A drone's battery slides in from the tail and needs a guide that also carries the flight board. Datum: craft's centre line, y aft, z up from the floor, mm.

- Battery, fully in: x = ±16.6, y = -14 to 62, z = 16.3 to 38.1. On top it has a sprung barb 10 wide and 1.5 high, from y = 47.6 to 51.9, which must catch.
- Deck below: top at z = 16.2. 1.4 mm screws come up at (±19.5, -9) and (±19.5, 45), and stand 4 above it.
- Flight board: 0.8 thick, underside at z = 41.8, 1.4 x 4 screws at (±15.5, -10.5) and (±15.5, 42.5).
- Under it hangs a plug, 14 wide, from y = -20 to -14 and down to z = 26. Its blades, centred at z = 29, reach aft to y = -10. Lugs on its sides reach out 1.5 and lie between y = -16.65 and -15.45, z = 26 and 32. Mating force must go into your part, not into the solder.
- The tail opening is 36.6 wide and ends at z = 40.7. Below z = 21.6 it narrows to 34.2, in a wall whose inner face is at y = 54.6.

Every gram counts. Yearly need: 100,000.

I make this as one ABS moulding, an upturned trough with 1 mm walls (1.15 mm in front), open at the foot and tail so that a plain core forms the inside. It clears the battery by 0.3 mm at the sides and top.

The barb rises into a slot in the roof and catches a rim 2 mm long and 2 mm high. With the 0.3 mm clearance it engages 1.2 mm, and it has 0.3 mm of play behind it. A small slope under the rim leads the barb in.

A notch in the front wall lets the plug down from above. Beside it two angled ribs stand in front of the lugs, so pushing the battery home loads the tunnel and deck.

Bosses at the foot take the deck screws, and four posts on the roof carry the board at 41.8. To save weight, two large windows open the roof and an arch opens each side from y = -5 to 29.

The model, in CadQuery:

```python
"""Battery tunnel."""

import math
import cadquery as cq

THIN_WALL = 1
RIB_DRAFT = 0.6  # degrees, on walls, ribs, foot bosses and the plug's notch
SEAM = 0.1  # gap between the battery's front and the front wall
PILOT = 1.1
BOSS = 3.2
DECK_TOP = 16.2
PACK_HALF, PACK_Y, PACK_Z, PACK_PLAY = 16.6, (-14, 62), (16.3, 38.1), 0.3
PLUG = (14, 6, 6)
PLUG_Z = 29
LUG = (1.5, 1.2)  # at the plug's sides, in slots that take the mating force: reach and thickness
BARB_W = 10
BARB_Y = (47.6, 51.9)
LATCH_PLAY = 0.3
TUNNEL_Z, TUNNEL_END_Y, TUNNEL_RIM, TUNNEL_LEAD = PACK_Z[1] + PACK_PLAY, 54.2, (2, 2), (1.2, 0.6)  # the rim that the barb catches; its lead-in
TUNNEL_WINDOWS, TUNNEL_ARCH = (14.5, [(-7.5, 14.5), (17.5, 39.5)]), (-5, 29, 34)  # to save weight: half width, from and to y; y, y, top
TUNNEL_SCREWS = [(19.5, -9), (19.5, 45)]
FLIGHT_Z = 41.8
FLIGHT_SCREWS = [(15.5, -10.5), (15.5, 42.5)]


def tan(degrees):
    return math.tan(math.radians(degrees))


def both(places):
    """Places on the left side, and the same on the right."""
    return [(side * x, y) for x, y in places for side in (1, -1)]


def prism(x0, x1, y0, y1, z0, z1, slope=0):
    """A block with the given sides at z0, narrowing toward z1 by slope degrees."""
    if slope < 0:  # drawn from its wide end
        grow = abs(z1 - z0) * tan(-slope)
        x0, x1, y0, y1 = x0 - grow, x1 + grow, y0 - grow, y1 + grow
        z0, z1, slope = z1, z0, -slope
    return (
        cq.Workplane("XY", origin=((x0 + x1) / 2, (y0 + y1) / 2, z0))
        .rect(x1 - x0, y1 - y0)
        .extrude(z1 - z0, taper=slope)
    )


def across(profile, half):
    """A side profile (y, z) drawn right across the craft."""
    return cq.Workplane("YZ").polyline(profile).close().extrude(half, both=True)


def posts(places, z0, z1, d):
    """Round bosses or holes of diameter d from z0 to z1."""
    return cq.Workplane("XY", origin=(0, 0, z0)).pushPoints(places).circle(d / 2).extrude(z1 - z0)


def foot_bosses(places, z0, length, d):
    """Round bosses of diameter d at z0, narrowing upward."""
    boss = cq.Solid.makeCone(d / 2, d / 2 - length * tan(RIB_DRAFT), length)
    return (
        cq.Workplane("XY", origin=(0, 0, z0))
        .pushPoints(places)
        .eachpoint(lambda loc: boss.moved(loc))
    )


def plug_notch():
    return prism(
        -PLUG[0] / 2 - 0.2, PLUG[0] / 2 + 0.2, PACK_Y[0] - 3, PACK_Y[0] + 4.3,
        PLUG_Z - PLUG[2] / 2 - 0.5, 45, -RIB_DRAFT,
    )


def lug_guides(wall_y, z0, z1):
    """Two angled ribs on the front of a wall at wall_y; a connector's lugs slide down behind them."""
    x0, x1, gap = PLUG[0] / 2 + 0.15, PLUG[0] / 2 + LUG[0] + 0.1, LUG[1] + 0.02
    tip_y = wall_y - gap - 1.25
    leg = prism(x1, x1 + 1.25, tip_y, wall_y + 0.5, z0, z1, RIB_DRAFT)
    lip = prism(x0, x1 + 1.25, tip_y, wall_y - gap, z0, z1, RIB_DRAFT)
    return leg.union(lip).mirror("YZ", union=True)


def tunnel_body():
    half = PACK_HALF + PACK_PLAY + THIN_WALL
    return prism(
        -half, half, PACK_Y[0] - THIN_WALL - 0.25, TUNNEL_END_Y,
        TUNNEL_Z + THIN_WALL, DECK_TOP, -RIB_DRAFT,
    )


def tunnel_arch():
    y0, y1, arch_top = TUNNEL_ARCH
    run = (arch_top - DECK_TOP) * tan(20)
    return across([(y0, DECK_TOP), (y1, DECK_TOP), (y1 - run, arch_top), (y0 + run, arch_top)], 25)


inner, front, end, top = PACK_HALF + PACK_PLAY, PACK_Y[0] - SEAM, TUNNEL_END_Y, TUNNEL_Z + THIN_WALL

tunnel = (
    tunnel_body()
    .union(prism(-inner, inner, end - TUNNEL_RIM[0], end, top, TUNNEL_Z + TUNNEL_RIM[1]))
    .union(foot_bosses(both(TUNNEL_SCREWS), DECK_TOP, 5.5, BOSS + 0.6))
    .union(lug_guides(front - THIN_WALL - 0.4, DECK_TOP, PLUG_Z + PLUG[2] / 2))
    .cut(prism(-inner, inner, front, end + 5, TUNNEL_Z, DECK_TOP, -RIB_DRAFT))
    .cut(plug_notch())
    .cut(tunnel_arch())
)

lead_in = [
    (end - TUNNEL_LEAD[0], TUNNEL_Z),
    (end + TUNNEL_LEAD[0], TUNNEL_Z + 2 * TUNNEL_LEAD[1]),
    (end + TUNNEL_LEAD[0], TUNNEL_Z),
]
tunnel = tunnel.cut(across(lead_in, inner))

for y0, y1 in TUNNEL_WINDOWS[1]:
    window = prism(-TUNNEL_WINDOWS[0], TUNNEL_WINDOWS[0], y0, y1, TUNNEL_Z, top)
    tunnel = tunnel.cut(window.edges("|Z").fillet(3))

tunnel = (
    tunnel
    .cut(prism(-BARB_W / 2 - 0.5, BARB_W / 2 + 0.5, BARB_Y[0] - 0.5, BARB_Y[1] + LATCH_PLAY, TUNNEL_Z, top))  # the latch catches here
    .union(posts(both(FLIGHT_SCREWS), top, FLIGHT_Z, BOSS + 0.4))
    .cut(posts(both(FLIGHT_SCREWS), FLIGHT_Z, TUNNEL_Z, PILOT))
    .cut(posts(both(TUNNEL_SCREWS), DECK_TOP, DECK_TOP + 4.5, PILOT))
)

result = tunnel
```
